An underwater vehicle has four left-handed thrusters, so 6,000 of these propellers are needed a year. The motor turns at up to 7,000 rpm in both directions with 0.16 N m, and a thrust of up to 30 N is assumed. From the motor bell's outer face inward, the rotor is 25 mm across and 22.5 mm long; a fixed pod of 27.6 mm diameter begins at 23.5 mm; the surrounding duct's bore is about 57.4 mm. The bell has two M2.5 threads 16 mm apart and, at right angles to them, two 3 mm holes that pass cooling water to the motor. Expect weed, sand and salt, and dealers who change it with a hex key.

Thin blades that meet sand need a stiff, tough plastic, and the quantity suits moulding: PA6 with 30% glass.

- **Hub:** a 28.2 mm sleeve slips over the rotor, centres on it and stops 0.6 mm short of the pod, which has nearly the same diameter.
- **Blades:** three, with a pitch of 48 mm and a tip radius of 27.6 mm, leaving 1.1 mm to the duct. Each spans 84 degrees, so none overlaps its neighbour and the tool opens along the axis. Measured along the axis, they are 2 mm thick in the middle and 1 mm at both edges, alike for either direction. A third of the thrust, 10 N at about 8 mm from the root, gives roughly 10 MPa.
- **Fixing:** two screws sit in pockets in the rounded spinner, on 2 mm of plastic.
- **Water:** 2 mm slots in the pockets' inner walls let water into the spinner and on to the bell's holes.

CAD program (CadQuery, mm):

```python
"""Propeller left.

Z is the axis and points inward, from the spinner to the pod; the motor bell's outer face lies at Z = -42.5.
"""

from math import cos, radians, sin, tan
import cadquery as cq

DRAFT = 1
POD_R = 13.8
POD_Z = (-19, -5)
HUB_SCREW_R = 8
RING_R = 12.5
BELL_Z = -42.5
BLADES, BLADE_PITCH, BLADE_Z, HUB_R, SPINNER_SEAT, SPINNER_TIP = 3, 48, -31, 14.1, -44.5, -55
VENT_W = 2
VENT_DRAFT = 3
SPINNER_VENT = (5.8, -49.5)
BLADE_ROWS = [(-42, 19, 1.0), (-35, 24.3, 1.3), (-26, 26.9, 1.6), (-14, 27.6, 1.9), (0, 27.6, 2), (14, 27.6, 1.9), (26, 27.4, 1.6), (35, 26.2, 1.3), (42, 23, 1.0)]  # angle, tip radius, thickness


def peg(x, y, radius, start, end, draft=DRAFT):
    """A round boss or core pin along Z that has its radius at start and grows toward end by the draft."""
    length = abs(end - start)
    base, direction = cq.Vector(x, y, start), cq.Vector(0, 0, end - start)
    if draft:
        return cq.Solid.makeCone(radius, radius + length * tan(radians(draft)), length, base, direction)
    return cq.Solid.makeCylinder(radius, length, base, direction)


def wedge(x0, x1, y0, y1, start, end, draft=DRAFT):
    """A rib or block along Z that has its sizes at start and grows toward end by the draft."""
    grow = abs(end - start) * tan(radians(draft))
    return cq.Solid.makeLoft(
        [
            cq.Wire.makePolygon(
                [cq.Vector(x0 - g, y0 - g, z), cq.Vector(x1 + g, y0 - g, z), cq.Vector(x1 + g, y1 + g, z), cq.Vector(x0 - g, y1 + g, z)],
                close=True,
            )
            for g, z in ((0, start), (grow, end))
        ],
        True,
    )


def polar(radius, angle):
    return radius * cos(radians(angle)), radius * sin(radians(angle))


HUB_SCREWS = [(0, HUB_SCREW_R), (0, -HUB_SCREW_R)]


def pocket_vents(base, seat, reach, end):
    """A slot through the inner wall of each screw pocket, which runs on past the screw's seat to the piece's base."""
    return [wedge(-VENT_W / 2, VENT_W / 2, -reach, reach, seat, z, draft) for z, draft in ((end, -VENT_DRAFT), (base, 0))]


def blade_section(angle, inner, outer, below, above):
    """A radial rectangle that rides on the blade's helix."""
    z = BLADE_Z + BLADE_PITCH * angle / 360
    return cq.Wire.makePolygon(
        [cq.Vector(*polar(r, angle), z + h) for r, h in ((inner, below), (outer, below), (outer, above), (inner, above))],
        close=True,
    )


def at_each_blade(solid):
    return cq.Workplane().newObject(
        [solid.rotate(cq.Vector(0, 0, 0), cq.Vector(0, 0, 1), 60 + 360 * k / BLADES) for k in range(BLADES)]
    )


def blade_shadow(inner, outer):
    """The room between a blade and the hub's mouth."""
    return cq.Solid.makeLoft([blade_section(angle, inner, outer, 0, 30) for angle in range(-45, 46, 9)])


def make_propeller_right():
    mouth, slope = POD_Z[0] - 0.6, tan(radians(DRAFT))
    blade = cq.Solid.makeLoft([blade_section(angle, POD_R - 0.7, tip, -t / 2, t / 2) for angle, tip, t in BLADE_ROWS])
    propeller = (
        cq.Workplane("XZ")
        .moveTo(0, SPINNER_TIP)
        .lineTo(1.5, SPINNER_TIP)
        .radiusArc((HUB_R, BELL_Z + 1), -17)
        .lineTo(HUB_R + (mouth - BELL_Z - 1) * slope, mouth)
        .lineTo(0, mouth)
        .close()
        .revolve(360, (0, 0, 0), (0, 1, 0))
    )
    # behind the blades the draft runs the other way
    core = peg(0, 0, HUB_R + 0.1, BELL_Z + 1, 10, -DRAFT).rotate(cq.Vector(0, 0, 0), cq.Vector(0, 0, 1), 180)
    propeller = propeller.cut(at_each_blade(blade_shadow(POD_R - 1, POD_R + 2).cut(core)))
    propeller = propeller.union(at_each_blade(blade))
    propeller = propeller.cut(peg(0, 0, RING_R + 0.05, BELL_Z, mouth + 1, 0.9))  # the hub slips over the rotor
    room = (
        cq.Workplane("XZ")
        .moveTo(0, SPINNER_TIP + 1.7)
        .lineTo(1.2, SPINNER_TIP + 1.7)
        .radiusArc((RING_R - 1, BELL_Z), -14.4)
        .lineTo(0, BELL_Z)
        .close()
        .revolve(360, (0, 0, 0), (0, 1, 0))
    )
    for s in (1, -1):
        room = room.cut(wedge(-3.7, 3.7, *sorted((s * 4.2, s * 15)), BELL_Z + 1, SPINNER_TIP))
    propeller = propeller.cut(room)
    for x, y in HUB_SCREWS:
        propeller = propeller.cut(peg(x, y, 1.4, BELL_Z + 1, SPINNER_TIP, 0)).cut(peg(x, y, 2.5, SPINNER_SEAT, SPINNER_TIP))
    for vent in pocket_vents(BELL_Z, SPINNER_SEAT, *SPINNER_VENT):
        propeller = propeller.cut(vent)
    return propeller


result = make_propeller_right().mirror("XZ")
```
